We need the floor of a drone's body. It is bonded inside a thin plastic shell and ties together payload, landing gear and electronics.

Datum: middle of the belly, y to the tail, mm.
- The shell is flat over about 250 × 210, and within 0.5 for another 30 towards the tail.
- M4 fasteners at (±110, ±45) carry a 7 kg payload, 69 N in all; others at (±110, ±81) hold the landing gear. Posts stand above all eight.
- Two upright ribs at y = ±94 take 390 N each in a landing. Each has three tabs, 14 × 1.21, at x = 0 and ±74.
- Press-in standoffs, 4.2 hole: (±63, 9), (±63, 73), (±50, -21), (±50, -63).
- Power socket at (56, 118): 16.2 hole, 20 flange.
- As light as possible; 60 a year.

Everything this plate holds lies in one plane, so it is a flat laser-cut sheet, 1.21 mm of 6061-T6. The posts and ribs above it give the depth against bending.

The outline is 246 × 204 mm. The loaded points all lie near the edge, so a rim is kept there, 21 mm wide at the sides and 16 mm at the ends. Inside it, only what the standoffs need remains: one bar across and two bars fore and aft in each half, all 13 mm wide, with six windows between them.

The socket lies beyond the rear edge. A round-ended tongue 23 mm wide reaches out to it and leaves 1.5 mm round its flange.

The rib slots have 0.2 mm of play on the tabs. Standoffs hold by pressing into a true round hole, so those eight holes are cut small by the laser and drilled to 4.2 mm in a jig.

The part in CadQuery (millimetres):

```python
"""Belly plate."""

import cadquery as cq

SHEET = 1.21
M4_CLEAR = 4.5
STANDOFF_HOLE = 4.2
POST_X, ARCH_Y, PAYLOAD_Y, STUD_OFFSET = 110, 94, 45, 13  # the landing gear's tubes run under the ribs and are not drilled; its studs stand beside them
POSTS = [(sx * POST_X, sy * y) for y in (ARCH_Y - STUD_OFFSET, PAYLOAD_Y) for sy in (-1, 1) for sx in (-1, 1)]
BELLY_PLATE, BELLY_RIM, BELLY_BAR, BELLY_BAR_Y = (246, 204), (102, 86), 13, -6
RIB_TABS = (-74, 0, 74)
RIB_TAB_W = 14
SLOT_PLAY = 0.2
SIGNAL_WAY = 56
BOARD_Y = 41
BOARD_HOLES = (126, 64)
TRAY_Y = -42
TRAY_HOLES = (100, 42)
PAYLOAD_SOCKET_AT = (SIGNAL_WAY, 118)
PAYLOAD_SOCKET_HOLE = 16.2
PAYLOAD_TAB_W = 23
corners = lambda size, y=0: [(sx * size[0] / 2, y + sy * size[1] / 2) for sy in (-1, 1) for sx in (-1, 1)]
STANDOFFS = corners(BOARD_HOLES, BOARD_Y) + corners(TRAY_HOLES, TRAY_Y)


def rounded_plate(width, height, radius, at=(0, 0)):
    """A sheet-thick rectangle with rounded corners, centred on this spot."""
    return cq.Workplane("XY").center(*at).rect(width, height).extrude(SHEET).edges("|Z").fillet(radius)


(rim_x, rim_y), bar = BELLY_RIM, BELLY_BAR / 2
payload_tab = (
    cq.Workplane("XY")
    .center(PAYLOAD_SOCKET_AT[0], PAYLOAD_SOCKET_AT[1] - PAYLOAD_TAB_W / 2)
    .slot2D(2 * PAYLOAD_TAB_W, PAYLOAD_TAB_W, 90)
    .extrude(SHEET)
)
plate = rounded_plate(*BELLY_PLATE, 10).union(payload_tab)

for way, (pitch, _) in ((1, BOARD_HOLES), (-1, TRAY_HOLES)):  # a bar is left under each row of standoffs
    near, far, x = BELLY_BAR_Y + way * bar, way * rim_y, pitch / 2
    for left, right in ((-rim_x, -x - bar), (bar - x, x - bar), (x + bar, rim_x)):
        plate = plate.cut(rounded_plate(right - left, abs(far - near), 8, ((left + right) / 2, (near + far) / 2)))

result = (
    plate.faces(">Z").workplane(origin=(0, 0, 0))
    .pushPoints(POSTS).hole(M4_CLEAR)
    .pushPoints(STANDOFFS).hole(STANDOFF_HOLE)
    .pushPoints([PAYLOAD_SOCKET_AT]).hole(PAYLOAD_SOCKET_HOLE)
    .pushPoints([(x, s * ARCH_Y) for x in RIB_TABS for s in (-1, 1)])
    .rect(RIB_TAB_W + SLOT_PLAY, SHEET + SLOT_PLAY)
    .cutThruAll()
)
```
